Each side of a rolling toy robot has a pod like a rounded triangle that hides a free wheel, and this is the outer half of the left one. Taking the floor below the pod's middle as datum, with y to the rear and z up, it meets the inner half on a plane that leans inward 6.5 degrees toward the top, 114 mm long and from z = 9.5 to 117, where 2.6 x 8 mm screws arrive level from inside at (y, z) = (-30, 34), (22, 46) and (-3, 94). The wheel, 32 mm across and 3.2 mm thick, is centred on that plane at (39, 16), turns on a level 2 x 10 mm steel pin shared by both halves, and has a gate mark on its outer face 3.2 mm from the axis; a child may pull outward with 90 N at (-45, 32), and we build 100,000 robots a year indoors.

The pull decides the fastening. It acts outside the three screws, so the nearest one carries about 90 x 67 / 52 = 116 N. Each screw reaches 6.4 mm into its boss, but the hole's lead-in takes 0.4 mm of that and the screw's tapered point 2.1 mm. The other 3.9 mm of thread loads the plastic in shear with 116 / (π x 2.6 x 3.9) = 3.6 MPa, which ABS holds easily.

I mould the half as an ABS shell with a 1.6 mm wall, 11 mm deep, open at the seam and rounded toward its outer face. That shape leaves the mould without slides. The pilots run on to the inside of the skin, so that the bosses leave no sink marks on the show face. Where the screw bosses meet the skin, the pull could start a crack in a sharp corner, so their roots are rounded to 0.4 mm, a quarter of the wall. A lip 1 mm high locates the inner half.

A round pocket clears the wheel by 0.8 mm at its rim. Round the pin's bore stands a land 4.2 mm across and 0.4 mm high; the wheel runs against it, and the gate mark passes outside. Shallow engraved lines and slots decorate the face.

The part in CadQuery (millimetres):

```python
"""Left pod outer: x points outward, y to the rear and z up; the origin lies on the seam's plane, 2 mm above the brief's datum.

Tabs, ribs, ledge and hook slots belong to the inner half.
"""

import math
import cadquery as cq

WALL = 1.6
ROOT_R = 0.4  # inside corners at the roots of screw bosses
DRAFT = 0.6
LIP, LIP_PLAY = 1.0, 0.1  # one half of each shell has a lip, the other a rebate
GROOVE_W, GROOVE_DEPTH = 0.8, 0.4
SCREW = (2.6, 8)
BOSS_D = 5.2
POD_AT, POD_TILT, POD_DEPTH = (70, -8, 2), 6.5, 11
POD_SEAM, POD_END = (57, 7.5, 116, 25, 17), (43, 21, 100.5, 11, 7)
POD_LINES = [(41, 23, 97.5, 9, 5.5), (36.6, 26.7, 93.5, 6, 3.5)]  # engraved
POD_SLOTS, POD_SLOT = [(0, 80.5, 90), (27, 35.5, -45), (-27, 35.5, 45)], (11.5, 3.6)
POD_SCREW_AT = [(-30, 32), (22, 44), (-3, 92)]
REAR_WHEEL_AT, REAR_WHEEL_D, REAR_WHEEL_W, REAR_PIN_L = (68.4, 31, 16), 32, 3.2, 10  # REAR_WHEEL_AT counts, like POD_AT, from the floor under the robot's neck
WHEEL_LAND = (4.2, 0.4)  # across and high: it holds the wheel off the pod, so that the wheel's gate runs free


def tan(degrees):
    return math.tan(math.radians(degrees))


def polar(length, degrees):
    return cq.Vector(length * math.cos(math.radians(degrees)), length * math.sin(math.radians(degrees)))


def spun(at, profile):
    """A turned piece, its axis along x through a point, from (x, radius)."""
    side = polar(1, 37)
    plane = cq.Plane(origin=at, xDir=(1, 0, 0), normal=(0, -side.y, side.x))
    return cq.Workplane(plane).polyline(profile).close().revolve(360, (0, 0), (1, 0))


def peg(at, d, start, end, draft=DRAFT):
    """A round pin, boss or hole along x: d across at start, and wider by its draft toward end."""
    return spun(at, [(start, 0), (start, d / 2), (end, d / 2 + abs(end - start) * tan(draft)), (end, 0)])


def pilot(at, depth, start=0):
    """The hole that a screw cuts its thread in, or that the wheel's pin lies in, with a lead-in."""
    r = round(0.8 * SCREW[0], 1) / 2 + 0.05
    return spun(at, [
        (start, 0),
        (start, r + 0.3),
        (start + 0.4, r),
        (start + depth, r - (depth - 0.4) * tan(DRAFT)),
        (start + depth, 0),
    ])


POD_SCREWS = [(-z * tan(POD_TILT), y, z) for y, z in POD_SCREW_AT]
POD_WHEEL = tuple(a - b for a, b in zip(REAR_WHEEL_AT, POD_AT))
WHEEL_ROOM = REAR_WHEEL_W / 2 + 0.6


def pod_plane(x):
    """A pod's sections lean in at the top; this one meets z = 0, 2 mm above the floor, at x."""
    return cq.Plane(origin=(x, 0, 0), xDir=(0, 1, 0), normal=(1, 0, tan(POD_TILT)))


def pod_outline(x, sizes, less=0, bow=1.5):
    """A rounded triangle with bowed sides, as (y, z), on the pod's plane at x."""
    half, bottom, top, low_r, top_r = (size - less * way for size, way in zip(sizes, (1, -1, 1, 1, 1)))
    low, high = cq.Vector(half - low_r, bottom + low_r + bow), cq.Vector(0, top - top_r)
    way = high - low
    normal = math.degrees(math.atan2(way.y, way.x) - math.acos((low_r - top_r) / way.Length))
    flank, under = math.degrees(4 * bow / way.Length), math.degrees(2 * bow / low.x)
    a = low + polar(low_r, under - 90)
    b = low + polar(low_r, normal - flank)
    c = high + polar(top_r, normal + flank)
    right = [a, low + polar(low_r, -30), b, (b + c) * 0.5 + polar(bow, normal), c]
    left = [cq.Vector(-p.x, p.y) for p in reversed(right)]
    ring = [*right, cq.Vector(0, top), *left, cq.Vector(0, a.y - bow), a]
    outline = cq.Workplane(pod_plane(x)).moveTo(a.x, a.y)
    for k in range(1, 12, 2):
        outline = outline.threePointArc(ring[k], ring[k + 1])
    return outline.close().val()


def pod_body(wall=0):
    """The outer half of a pod, its edge rounded like a quarter ellipse; or the room in it."""
    turns = [polar(1, 3 + 8.5 * k) for k in range(9)]
    first, last, sections = turns[0], turns[-1], []
    for turn in turns:
        fall, rise = (first.x - turn.x) / (first.x - last.x), (turn.y - first.y) / (last.y - first.y)
        sizes = [a + (b - a) * fall for a, b in zip(POD_SEAM, POD_END)]
        sections.append(pod_outline((POD_DEPTH - wall) * rise, sizes, wall * (1 - 0.72 * fall)))
    return cq.Workplane(obj=cq.Solid.makeLoft(sections))


def band(outer, inner, length):
    """The strip between two outlines, drawn along x."""
    return cq.Workplane(obj=cq.Solid.extrudeLinear(outer, [inner], cq.Vector(length, 0, 0)))


def slot(y, z, turn, less=0):
    length, width = (size - 2 * less for size in POD_SLOT)
    return cq.Workplane(pod_plane(POD_DEPTH)).moveTo(y, z).slot2D(length, width, turn).val()


# the room in the shell, rounded at the roots of the screw bosses
room = pod_body(WALL)
for screw in POD_SCREWS:
    room = room.cut(peg(screw, BOSS_D, 0, 30))
roots = [
    room.edges(cq.selectors.NearestToPointSelector((x + POD_DEPTH - WALL, y, z))).val()
    for x, y, z in POD_SCREWS
]
room = room.newObject(roots).fillet(ROOT_R)
room = room.cut(peg(POD_WHEEL, BOSS_D + 1, -3, 20))

half = pod_body().cut(room)
for screw in POD_SCREWS:
    half = half.union(peg(screw, BOSS_D, 0, 2))

# lip
half = half.union(band(pod_outline(0, POD_SEAM, (WALL + LIP_PLAY) / 2), pod_outline(0, POD_SEAM, WALL), -LIP))

# each pilot runs on to the inner face of the shell, so that its boss leaves no sink in the skin
for screw in POD_SCREWS:
    half = half.cut(pilot(screw, POD_DEPTH - WALL))

# engraved lines and slots
for line in POD_LINES:
    half = half.cut(band(pod_outline(POD_DEPTH, line), pod_outline(POD_DEPTH, line, GROOVE_W), -GROOVE_DEPTH))
for y, z, turn in POD_SLOTS:
    half = half.cut(band(slot(y, z, turn), slot(y, z, turn, GROOVE_W), -GROOVE_DEPTH))

# wheel
mouth = WHEEL_ROOM - WHEEL_LAND[1]
half = (
    half.cut(peg(POD_WHEEL, REAR_WHEEL_D + 1.6, -WHEEL_ROOM, WHEEL_ROOM, 0))
    .union(peg(POD_WHEEL, WHEEL_LAND[0], mouth, WHEEL_ROOM, 0))
    .cut(pilot(POD_WHEEL, REAR_PIN_L / 2 - mouth + 0.1, mouth))
)

result = half
```
